In each pole of a 160 A DC breaker, this part leads the current from the supply lug to the fixed contact, and its own field should push the arc outward, off the contact arm's end and into the arc chamber, whichever way the current flows. Measured inward from the case's end and up from its back, the lug's M8 bolt is at 9.5 mm, two M3 fixing screws, which come up through the case and thread into this part, are at 17.5 mm and 7.3 mm either side of centre, the terminal's seat is 28 mm up, and a 10 x 8 mm contact tip sits 54 mm in on a face 19 mm up, pressed down with 21 N by an arm that comes from further in. The case floor is 4 mm up, the terminal bay is 22 mm wide, a barrier stands 69.4 mm in, and a steel prop will carry the contact's free end from the floor run; 100,000 a year.

For the field to drive the arc outward, the current under the tip must run opposite to that in the arm. So the strip drops from the terminal to the floor, runs inward past the tip, folds up and comes back beneath it. A direct strip to the tip would lack this return.

ETP copper, 21 x 3 mm, carries 160 / 63 = 2.5 A/mm². Across the two 3 mm fixing holes 45 mm² is left, or 3.6 A/mm², but only over a short length.

It is stamped and bent from one strip, so there is no joint in the loop. All bends have a 3 mm inside radius, equal to the thickness. The two runs are 12 mm apart at their middle lines, set by the floor and the contact's height. The upper run continues 16.5 mm beyond the tip's centre, which gives the prop something to hold. The terminal hole is 8.4 mm. The fixing holes are tapped M3, and drawn plain at 3 mm.

CAD program (CadQuery, mm):

```python
"""Line conductor.

X runs along the case from its far end, so the end that the brief measures from is at X = 180.
Y is up from the case's back and Z across, from the strip's centre.
HEATER_U is how far in from the brief's end the strip drops to the floor.
"""

import cadquery as cq

LENGTH = 180
FLOOR = 4
PAD_H = 31
PAD_W = 21
COPPER = 3
BOLT_U = 9.5
FIX_U = 17.5
FIX_X = 7.3
HEATER_U = 28
ANVIL_H = 19
BEND_R = 3

PAD_END = LENGTH - 0.5
ANVIL_END = 142.5
RISER_L, RISER_R = LENGTH - HEATER_U - COPPER / 2, LENGTH - HEATER_U + COPPER / 2
BACK_L, BACK_R = 112.5 - COPPER / 2, 112.5 + COPPER / 2

# Corners of the folded strip, seen from the side
INNER = [(RISER_R, PAD_H - COPPER), (RISER_L, FLOOR + COPPER), (BACK_R, FLOOR + COPPER), (BACK_R, ANVIL_H - COPPER)]
OUTER = [(RISER_L, PAD_H), (RISER_R, FLOOR), (BACK_L, FLOOR), (BACK_L, ANVIL_H)]

p = (
    cq.Workplane("XY")
    .polyline([
        (PAD_END, PAD_H), OUTER[0], INNER[1], INNER[2], INNER[3], (ANVIL_END, ANVIL_H - COPPER),
        (ANVIL_END, ANVIL_H), OUTER[3], OUTER[2], OUTER[1], INNER[0], (PAD_END, PAD_H - COPPER),
    ])
    .close()
    .extrude(PAD_W / 2, both=True)
)
for radius, corners in ((BEND_R, INNER), (BEND_R + COPPER, OUTER)):
    for x, y in corners:
        p = p.edges("|Z").edges(cq.selectors.NearestToPointSelector((x, y, 0))).fillet(radius)

# Bolt hole and fixing holes, down through the pad
pad_top = cq.Workplane("ZX", origin=(0, PAD_H, 0))
p = (
    p.copyWorkplane(pad_top)
    .pushPoints([(0, LENGTH - BOLT_U)])
    .hole(8.4)
    .copyWorkplane(pad_top)
    .pushPoints([(-FIX_X, LENGTH - FIX_U), (FIX_X, LENGTH - FIX_U)])
    .hole(3)
)

result = p
```
